The thumb servo of a hand exoskeleton has a lead of three 1.1 mm wires that leaves its upward-facing back, and it needs shielding from sleeves and knocks and guiding to the servo's far end. With lengths from the servo's output axis and heights from its back face: the case is 19.6 mm wide and runs from 7.3 mm ahead to 28.5 mm behind; the lead leaves rearward, 1.7 mm up, through the side of a grommet 3.4 mm across and 2.2 mm high, 0.6 mm ahead, and goes on to a tie 34.8 mm behind and 15 mm down; a cover on the case stands 0.8 mm proud from 15.5 to 22.5 mm behind, a round boss 10.4 mm across, centred 22.5 mm behind, stands 0.4 mm proud, and ribs from 3 to 8 mm each side of the middle line stand 0.2 mm proud from 12.6 to 14.2 mm behind. The servo's holder reaches 2 mm out round the case, up to 11 mm below the back face, and has a screw boss 14.3 mm ahead, 13 mm down; we build 20 a year for indoor use.

I shape this as a narrow bridge that straddles the servo lengthwise. Its legs stand 0.2 mm clear of each end of the case, so the servo itself locates it, and a single countersunk screw in a front foot holds it down. The front leg steps out over the holder's wall to reach the boss.

At 9.5 mm it's half as wide as the servo, enough for a 5.2 mm channel with walls over 2 mm thick. The channel is 2.9 mm high above the case, which clears the grommet, under a roof of 2.1 mm. At the far end it curves downward, so the wires turn gently, and a window 4.5 mm high lets them out toward their tie. The underside is relieved by 1 mm behind the middle for the raised cover, the boss and the ribs. This relief starts 12 mm behind the axis, 0.6 mm ahead of the ribs; if it started at 14 mm, the guard's walls would run 0.2 mm into them.

A curved inner channel with a window suits powder-printed PA12. The nose is rounded to 6 mm, so that sleeves slide off.

The part in CadQuery (millimetres):

```python
"""Thumb guard. x runs across the servo, y ahead from its output axis, z up; the servo's back face lies at z = 34."""

from math import acos, atan2, cos, hypot, sin
import cadquery as cq

SERVO_L = 35.8
SERVO_D = 20.5
SERVO_AXIS = 28.5
PRINT_PLAY = 0.2
THUMB_SERVO_FACE, CARRIER_TOP = 13.5, 23
THUMB_GUARD_W, THUMB_GUARD_SCREW = 9.5, (0, 14.3)
GUARD_SLOPE, GUARD_WINDOW = 5, (5.2, 4.5)
CLEAR = 2.2
SINK_D = 3.8


def block(low, high):
    size = [b - a for a, b in zip(low, high)]
    return cq.Workplane("XY").box(*size, centered=False).translate(low)


THUMB_SERVO_BACK = THUMB_SERVO_FACE + SERVO_D
THUMB_LEAD_Z, THUMB_LEAD_Y = THUMB_SERVO_BACK + 1.7, -32

top, front, rear, half = THUMB_SERVO_BACK + 5, SERVO_L - SERVO_AXIS + PRINT_PLAY, -SERVO_AXIS - PRINT_PLAY, THUMB_GUARD_W / 2
foot, back = CARRIER_TOP - 2, THUMB_LEAD_Y - 2.6

guard = (
    cq.Workplane("YZ")
    .moveTo(back, CARRIER_TOP + 2)
    .lineTo(rear, CARRIER_TOP + 2)
    .lineTo(front, CARRIER_TOP + PRINT_PLAY)
    .lineTo(front + 2.2, CARRIER_TOP + PRINT_PLAY)
    .lineTo(front + 2.2, foot)
    .lineTo(front + 4.2, foot)
    .lineTo(front + 4.2, top - 6)
    .tangentArcPoint((front - 1.8, top), relative=False)
    .lineTo(back + GUARD_SLOPE, top)
    .lineTo(back, top - GUARD_SLOPE)
    .close()
    .extrude(half, both=True)
    .faces("|X")
    .edges()
    .filter(lambda e: e.Center().z > CARRIER_TOP + 3)
    .chamfer(1)
)

# screw lug, its sides tangent to the round end
screw_x, screw_y = THUMB_GUARD_SCREW
lug_r = 3
dx, dy = screw_x - half, screw_y - (front + 3)
turn = atan2(dy, dx) - acos(-lug_r / hypot(dx, dy))
touch_x, touch_y = lug_r * cos(turn), screw_y + lug_r * sin(turn)
lug = (
    cq.Workplane("XY", origin=(0, 0, foot))
    .moveTo(-half, front + 3)
    .lineTo(half, front + 3)
    .lineTo(touch_x, touch_y)
    .threePointArc((screw_x, screw_y + lug_r), (-touch_x, touch_y))
    .close()
    .extrude(2)
)

window = (
    cq.Workplane("YZ")
    .moveTo(THUMB_LEAD_Y - 1.2, CARRIER_TOP)
    .lineTo(3.5, CARRIER_TOP)
    .lineTo(3.5, THUMB_LEAD_Z + 1.2)
    .lineTo(THUMB_LEAD_Y + 4.5, THUMB_LEAD_Z + 1.2)
    .tangentArcPoint((THUMB_LEAD_Y - 1.2, THUMB_LEAD_Z - 4.5), relative=False)
    .close()
    .extrude(GUARD_WINDOW[0] / 2, both=True)
)

guard = (
    guard.union(lug)
    .cut(block((-half, rear, CARRIER_TOP), (half, front, THUMB_SERVO_BACK)))
    .cut(block((-half, rear, CARRIER_TOP), (half, -12, THUMB_SERVO_BACK + 1)))  # clears the case's ribs, cover and boss
    .cut(window)
    .cut(block((-GUARD_WINDOW[0] / 2, back, CARRIER_TOP), (GUARD_WINDOW[0] / 2, THUMB_LEAD_Y, CARRIER_TOP + 2 + GUARD_WINDOW[1])))
    .copyWorkplane(cq.Workplane("XY", origin=(0, 0, foot + 2)))
    .pushPoints([THUMB_GUARD_SCREW])
    .cskHole(CLEAR, SINK_D, 90)
)

result = guard
```
